This body encloses the wiring of a tap-off unit hung under indoor busway. Measure from the middle of the top front edge, in the cover's outer face: x right, y back, z down.

The roof takes a 32 mm neck at x -21, y 48, with keys reaching 21.5 mm from its axis, 8 mm wide in front and 5 mm behind. The floor, at z 172, takes a cord fitting in a 22.2 mm hole at x -52.5, y 48, and later two more. The back, at y 96, takes four 4.8 mm rivets at x 23 and 57, z 13 and 141, an M5 stud at x -25, z 115, and an M4 earth screw at x -21, z 14. The right side takes three such rivets at y 22, 48 and 74, z 23.

A bracket 56 × 146 mm enters from the front. The 1.52 mm cover, 157 mm wide inside, has M4 screws at x -59, z 9 and x 59, z 163. Loads are 156 N on the cord and 15 N m on the keys. Make 3,000 a year.

The box has to pass the cord's pull and the turning torque to its roof, and conduct to earth, so I fold it from 1.52 mm galvanised DX51D. A turret punches the many holes, and spot-welded corner laps close the shell.

It is 156 mm wide, which leaves about 0.5 mm each side inside the cover. The front lips are 21 mm deep where the cover screws sit, but cut back to 11 mm over the middle 94 mm. That leaves 150 mm of height for the 146 mm bracket, which goes in there and then moves sideways.

The M4 holes have collars drawn 1.4 mm inward. They give 2.9 mm of thread, about four turns, and the outer faces stay flat. The roof hole follows the neck and its unequal keys with 0.2 mm of play, so the neck fits one way only.

Two knockouts, pushed in 0.6 mm, wait beside the open cord hole. Reliefs at the corners keep the bends from running into each other.

The model, in CadQuery:

```python
"""Box. Its origin is the brief's datum, but z points up."""

import cadquery as cq

T = 1.52  # 16 gauge: box and cover
SCREW_D = 4
TAPPED_H = 1.4  # their tapped collars are drawn inward, so that what they hold lies flat
RIVET_HOLE = 4.9
RIVET_CLEAR = 5.3  # under their heads, for the scatter of the bends
HEIGHT = 172
DEPTH = 96
BOX_W, SIDE_FRONT = 156, 2  # the side walls stop just short of the cover's bends
LIP, LIP_MIDDLE, LIP_NOTCH = 21, 11, 94  # screw lips, cut back for the bracket and a screwdriver
LAP, LAP_GAP, RELIEF = 15, 0.1, 0.8  # spot-welded corner laps
SCREW_X, SCREW_EDGE = 59, 9
COVER_SCREWS = [(-SCREW_X, -SCREW_EDGE), (SCREW_X, SCREW_EDGE - HEIGHT)]
SLOT_Y = DEPTH / 2  # the neck and the cord holes lie midway between front and back
GRIP_X, TRADE_HOLE = -52.5, 22.2  # hole for a 1/2 in conduit fitting
KNOCKOUT_X, KNOCKOUT_H = (0, -GRIP_X), 0.6  # for two more cords
GROUND_X, GROUND_Z, GROUND_D = -25, -115, 5  # M5 clinch stud in the back wall
BOND_Z = -14  # the earth screw in the back wall
BREAKER_X = 40
BREAKER_Z = -77
BRACKET_RIVETS = [(x, z) for x in (-17, 17) for z in (-64, 64)]
PADDLE_X = -21
NECK_D = 32
FRONT_KEY = 8
REAR_KEY = 5
KEY_R = 21.5
KEY_PLAY = 0.2
TAB_RIVET_Z = -23
TAB_RIVET_Y = (-26, 0, 26)


def folded(width, depth, length, t):
    """A centred channel of sheet along Z, open towards -Y."""
    outer = cq.Workplane("XY").box(width, depth, length).edges("|Z and >Y").fillet(2 * t)
    inner = cq.Workplane("XY").box(width - 2 * t, depth, length).edges("|Z and >Y").fillet(t)
    return outer.cut(inner.translate((0, -t, 0)))


def keyed_hole():
    reach = KEY_R + KEY_PLAY
    return (
        cq.Sketch()
        .circle(NECK_D / 2 + KEY_PLAY)
        .push([(0, -reach / 2)])
        .rect(FRONT_KEY + 2 * KEY_PLAY, reach)
        .reset()
        .push([(0, reach / 2)])
        .rect(REAR_KEY + 2 * KEY_PLAY, reach)
        .reset()
        .clean()
    )


def discs(plane, origin, points, diameter, length):
    return cq.Workplane(plane, origin=origin).pushPoints(points).circle(diameter / 2).extrude(length)


lap = (BOX_W - 3 * T) / 2 - LAP_GAP
front, corner = 1.5 * T, 2 * T + RELIEF

# back with side walls; back with end walls and lips; corner laps
sides = folded(BOX_W, DEPTH - SIDE_FRONT, HEIGHT - 2 * corner, T).translate(
    (0, (DEPTH + SIDE_FRONT) / 2, -HEIGHT / 2)
)
end_w = 2 * (lap + T / 2 - corner)
ends = (
    cq.Workplane("XY")
    .box(end_w, DEPTH - T, HEIGHT)
    .edges("|X")
    .fillet(2 * T)
    .cut(cq.Workplane("XY").box(end_w, DEPTH - 3 * T, HEIGHT - 2 * T).edges("|X").fillet(T))
    .translate((0, (DEPTH + T) / 2, -HEIGHT / 2))
    .cut(cq.Workplane("XY", origin=(0, front, -HEIGHT / 2)).box(end_w, T, HEIGHT - 2 * LIP))
    .cut(cq.Workplane("XY", origin=(0, front, -HEIGHT / 2)).box(LIP_NOTCH, T, HEIGHT - 2 * LIP_MIDDLE))
)
box = sides.union(ends)
for angle, z in ((90, -LAP / 2), (-90, LAP / 2 - HEIGHT)):
    laps = folded(2 * lap + T, LAP, DEPTH - T - 2 * corner, T)
    box = box.union(laps.rotate((0, 0, 0), (1, 0, 0), angle).translate((0, (DEPTH + T) / 2, z)))

box = box.cut(
    cq.Workplane("XY", origin=(PADDLE_X, SLOT_Y, 0)).placeSketch(keyed_hole()).extrude(-T)
)

bottom = (0, SLOT_Y, -HEIGHT)
knockouts = [(x, 0) for x in KNOCKOUT_X]
box = (
    box.cut(discs("XY", bottom, [(GRIP_X, 0)], TRADE_HOLE, T))
    .union(discs("XY", bottom, knockouts, TRADE_HOLE, T + KNOCKOUT_H))
    .cut(discs("XY", bottom, knockouts, TRADE_HOLE, KNOCKOUT_H))
)

for y, points, length in (
    (T, COVER_SCREWS, -(T + TAPPED_H)),
    (DEPTH, [(PADDLE_X, BOND_Z)], T + TAPPED_H),
):
    box = box.union(discs("XZ", (0, y, 0), points, SCREW_D + T, length))
    box = box.cut(discs("XZ", (0, y, 0), points, SCREW_D, length))

rivets = [(BREAKER_X + x, BREAKER_Z + z) for x, z in BRACKET_RIVETS]
tab_rivets = [(SLOT_Y + y, TAB_RIVET_Z) for y in TAB_RIVET_Y]
box = (
    box.cut(discs("XZ", (0, DEPTH, 0), rivets, RIVET_CLEAR, T))
    .cut(discs("XZ", (0, DEPTH, 0), [(GROUND_X, GROUND_Z)], GROUND_D, T))
    .cut(discs("YZ", (BOX_W / 2, 0, 0), tab_rivets, RIVET_HOLE, -T))
)

result = box
```
